Design the dark window over the display of an indoor cleaning robot; it should hide the module when the screen is off. The datum is the window's centre on the outer surface of the front shell. There the shell has an opening of 290 × 160 mm with 14 mm corners, and round it a ledge 7 mm wide, 1.5 mm below the surface. The shell is bowed across with a radius of about 1 m and leans forward by about 16 mm over the window's height. The display stands at least 8 mm behind. People bump the face with bags and trolleys and wipe it with detergent. 2,000 robots a year have one each.

The window has to take knocks, dim what lies behind it and follow a surface that curves and leans. Smoked polycarbonate does the first two, and moulding gives it the shell's curve directly, so it need not be forced flat or bent into place.

It measures 289 × 159 mm with 13.5 mm corners, which leaves 0.5 mm all round in the opening. Its back rests on the ledge with 6.5 mm of overlap for the glue.

Flush with the shell it could be only 1.5 mm thick. I let it stand 0.8 mm proud, which makes 2.3 mm and about 3.6 times the bending stiffness. It has no bosses or holes, since they would show through the smoked face.

The part in CadQuery (millimetres):

```python
"""Face window, in its place on the robot: x across, y backward, z up from the floor. The brief's datum lies at about (0, -273.5, 320)."""

import math
import cadquery as cq

WALL = 3
WAIST_Y, BACK_R = 170, 20000  # where the flanks are widest; bow of the back
# z, half, side_r, front, bow_r, front_r, rear, rear_r: a level outline of eight arcs
HULL = [(110, 246.5, 3000, -260, 1500, 88, 296, 66), (160, 245, 3200, -262, 1400, 88, 296, 66),
        (250, 242.5, 4000, -268, 1150, 91, 296, 67), (345, 240, 5000, -276, 900, 96, 296, 69),
        (425, 237.5, 6500, -287, 740, 103, 296, 71), (480, 236, 8000, -304, 600, 115, 296, 73),
        (520, 235, 9000, -322, 510, 126, 296, 74), (575, 233.5, 9500, -346, 450, 138, 296, 75)]
WINDOW_W = 290
WINDOW_H = 160
WINDOW_Z = 320
Y, Z = cq.Vector(0, 1, 0), cq.Vector(0, 0, 1)


def plan(row, inset=0.0):
    """The outline of a row: bowed front, flanks and back, joined by four round corners."""
    z, half_width, side_r, front, bow_r, front_r, rear, rear_r = row
    side = cq.Vector(half_width - side_r, WAIST_Y, z)
    ends = []
    for centre, big, small, way in (
        (cq.Vector(0, front + bow_r, z), bow_r, front_r, -1),
        (cq.Vector(0, rear - BACK_R, z), BACK_R, rear_r, 1),
    ):
        a, b, span = side_r - small, big - small, centre - side
        along, unit = (a * a - b * b + span.Length ** 2) / (2 * span.Length), span.normalized()
        corner = side + unit * along + Z.cross(unit) * (way * math.sqrt(a * a - along * along))
        normals = (corner - centre).normalized(), (corner - side).normalized()
        start, middle, end = (
            corner + n * (small - inset)
            for n in (normals[0], (normals[0] + normals[1]).normalized(), normals[1])
        )
        ends.append((centre + Y * (way * (big - inset)), start, middle, end))
    (nose, *fore), (tail, *aft) = ends
    waist = side + ((fore[2] + aft[2]) * 0.5 - side).normalized() * (side_r - inset)
    half = [*fore, waist, *aft[::-1]]
    points = [*half, tail, *(cq.Vector(-p.x, p.y, p.z) for p in half[::-1]), nose, fore[0]]
    return cq.Wire.assembleEdges(
        [cq.Edge.makeThreePointArc(*points[k:k + 3]) for k in range(0, 16, 2)]
    )


def hull(inset=0.0):
    return cq.Workplane(obj=cq.Solid.makeLoft([plan(row, inset) for row in HULL]))


def window_prism(less=0.0):
    return (
        cq.Workplane("XZ", origin=(0, -200, WINDOW_Z))
        .rect(WINDOW_W - 2 * less, WINDOW_H - 2 * less)
        .extrude(150)
        .edges("|Y")
        .fillet(14 - less)
    )


window = window_prism(0.5).intersect(hull(-0.8)).cut(hull(WALL / 2))

result = window
```
